Packs of up to 60 kg are clamped between two aluminium plates on a palletizing robot. Each plate needs a lining that grips and does not mark the pack.

The plate's inner face is 660 mm long and 285 mm high. From its lower edge:
- Countersunk screws, 18 mm across the heads, lie in a row 263 mm up and must stay free.
- Holes of 22 mm go through the plate in seven rows, 30 mm apart, the lowest 34 mm up. Along a row the pitch is 40 mm. Rows of 15 and 14 holes alternate, all centred. They should stay open.

The jaw presses with 1,750 N. Along the plate the lining must hold half of that by friction. Packs are rough, dusty and sometimes oily, and the lining will be renewed in service. 1,600 a year.

The need is a friction of 0.5. Rubber gives that on dry, rough packs as long as its face is kept free of dust, and NBR stands oil. The sheet is light grey, without carbon black, which would rub off on the packs. A flat lining of 2 mm sheet, glued over its whole back, passes the force straight into the plate and can be peeled off when worn.

With 102 holes in each pad, cutting by knife would be slow. One stroke of a steel-rule die makes outline and holes together, and 1,600 a year pay for that die.

The pad is 656 mm long and 251 mm high. It stays 2 mm inside the plate's ends and 1 mm above its lower edge, so that a passing pack does not catch the rubber and peel it. At the top it stops about 2 mm below the screw heads. The corners have a radius of 3 mm.

About 126,000 mm² of rubber remain between the holes. A pack 600 mm long and 220 mm high touches about 90,000 mm² of it, so the full 1,750 N presses with only 0.02 MPa.

On oily packs the lining as drawn misses its need. Oil can bring the friction of a flat rubber face down to about 0.2, and it then holds 350 N of the 875 N. The pull along the plate grows with the pack's weight, so oily packs over 24 kg must stay off the robot until the face has grooves that let the oil out, and a pull test has shown that two linings alone hold an oily pack against 1,750 N, 875 N each.

Dust is still open. The packs bring it to the face at every grip, and how far it lowers the friction has not been measured. The same pull test on a dusty pack, with linings as dusty as they get between two wipings, must also show 1,750 N. Until then the limit of 24 kg holds for dusty packs too.

CAD program (CadQuery, mm):

```python
"""Jaw pad, lying flat: x runs along the plate from its middle, y up, with the plate's lower edge at y = -504.

The face that grips is at z = 0, the glued back at z = 2.
"""

import cadquery as cq

JAW_L = 660
JAW_BOTTOM = -504
JAW_HOLE_D, JAW_HOLE_PITCH, JAW_ROWS, JAW_ROW_PITCH, JAW_TOP_ROW = 22, 40, 7, 30, -290
JAW_PAD_T, JAW_PAD_Z = 2, (JAW_BOTTOM + 1, -252)  # rubber lining


def jaw_holes():
    """The staggered perforation: (along the plate, up)."""
    across = JAW_L // JAW_HOLE_PITCH - 1
    return [((k - (across - 1 - row % 2) / 2) * JAW_HOLE_PITCH, JAW_TOP_ROW - row * JAW_ROW_PITCH) for row in range(JAW_ROWS) for k in range(across - row % 2)]


t = JAW_PAD_T
holes = cq.Workplane("XY").pushPoints(jaw_holes()).circle(JAW_HOLE_D / 2).extrude(t)

result = (
    cq.Workplane("XY", origin=(0, JAW_PAD_Z[0], 0))
    .box(JAW_L - 4, JAW_PAD_Z[1] - JAW_PAD_Z[0], t, centered=(True, False, False))
    .edges("|Z")
    .fillet(3)
    .cut(holes)
)
```
